In a mower's deck lift, each actuator's rod is pinned between two levers that swing about one axis. The inner lever carries the deck. This is the outer one: the rod lies close to it, so it takes about three quarters of the rod's force and hands it on through a cross tube.

Positions with the deck set to cut at 140 mm, from the pivot's centre, forward and up:

- Pivot: a flanged bronze bush on a 16 mm pin; 20 mm outside, 6 mm of seat under a 2 mm flange.
- Rod pin: 8 mm, at (25.1, 82.2).
- Cross tube: 22 mm, rigidly joined, at (73.8, 109.4).
- Swing: 12 degrees forward, 47 back.
- The pivot lies inside a frame channel whose floor is 25 mm below it. The channel's roof, whose top is 18 mm above the pivot, is slotted for the lever from 42 mm behind the pivot to 54 ahead.
- Worst load: 1,700 N at the rod pin.
- Outdoors, with grass and dust.

The yearly need is 1,200.

All three points lie in one plane, so a flat plate does the job, laser cut from S235. I make it 6 mm thick because the bush needs that much seat.

Strength follows easily. The tube is rigidly joined, so it can take the load as twist too, and the plate may bend all the way to it: at most 1,700 N on an 86 mm arm, 146 Nm. In the narrowest 34 mm of plate, at the hollow, that is 126 MPa, and S235 yields at 235.

The edge wraps the three holes with radii of 18, 17 and 13 mm, with a hollow between the rod pin and the tube. The 18 mm round the pivot clears the channel's floor by 7. At either end of the swing, the plate clears the ends of the roof's slot by 6 or more.

The tube passes through a 22.3 mm hole and is welded there. Welding pulls the plate, so the bush's seat is cut 2 mm small, and bored and reamed to 20 afterwards, in line with the other levers.

CAD program (FreeCAD, mm):

```python
"""Outer lever, as finished. For the laser, the pivot's hole is 18 mm, not 20."""

from math import acos, atan2, cos, degrees, dist, radians, sin

import FreeCAD as App
import Part
from FreeCAD import Vector

T_LEVER = 6
TUBE_R = 132
TUBE_LEAN = 34
TUBE_D = 22
PUSH_R = 86
PUSH_LEAN = 17
BUSH_D = 20


def polar(r, angle, about=(0, 0)):
    return about[0] + r * cos(radians(angle)), about[1] + r * sin(radians(angle))


def heading(a, b):
    return degrees(atan2(b[1] - a[1], b[0] - a[0]))


def closed(arcs):
    """A face from arcs (start, middle, end), with straight lines between."""
    arcs = [[Vector(*p, 0) for p in arc] for arc in arcs]
    edges = []
    for here, after in zip(arcs, arcs[1:] + arcs[:1]):
        edges.append(Part.Arc(*here).toShape())
        edges.append(Part.makeLine(here[-1], after[0]))
    return Part.Face(Part.Wire(edges))


def normals(circles):
    """For each circle (u, v, r), anticlockwise: the outward direction of the tangent that leaves it for the next."""
    return [heading(a, b) - degrees(acos((a[2] - b[2]) / dist(a[:2], b[:2]))) for a, b in zip(circles, circles[1:] + circles[:1])]


def wrap(circles):
    """The face inside a string laid anticlockwise round circles (u, v, r); it passes inside those with a negative r."""
    out, arcs = normals(circles), []
    for c, start, end in zip(circles, out[-1:] + out[:-1], out):
        sweep = (end - start) % 360 - (360 if c[2] < 0 else 0)
        arcs.append(tuple(polar(c[2], start + sweep * k / 2, c) for k in range(3)))
    return closed(arcs)


TUBE_AT = polar(TUBE_R, 90 - TUBE_LEAN)
PUSH_AT = polar(PUSH_R, 90 - PUSH_LEAN)


def holes(d, places):
    """Round holes through the lever."""
    return [Part.makeCylinder(d / 2, T_LEVER, Vector(*p, 0)) for p in places]


hollow = polar(37, 180 - TUBE_LEAN, polar(TUBE_R - 18, 90 - TUBE_LEAN))
edge = wrap([(0, 0, 18), (*TUBE_AT, 17), (*hollow, -20), (*PUSH_AT, 13)])

result = edge.extrude(Vector(0, 0, T_LEVER))
result = result.cut(holes(BUSH_D, [(0, 0)]) + holes(TUBE_D + 0.3, [TUBE_AT]) + holes(8.4, [PUSH_AT]))
Part.show(result)
```
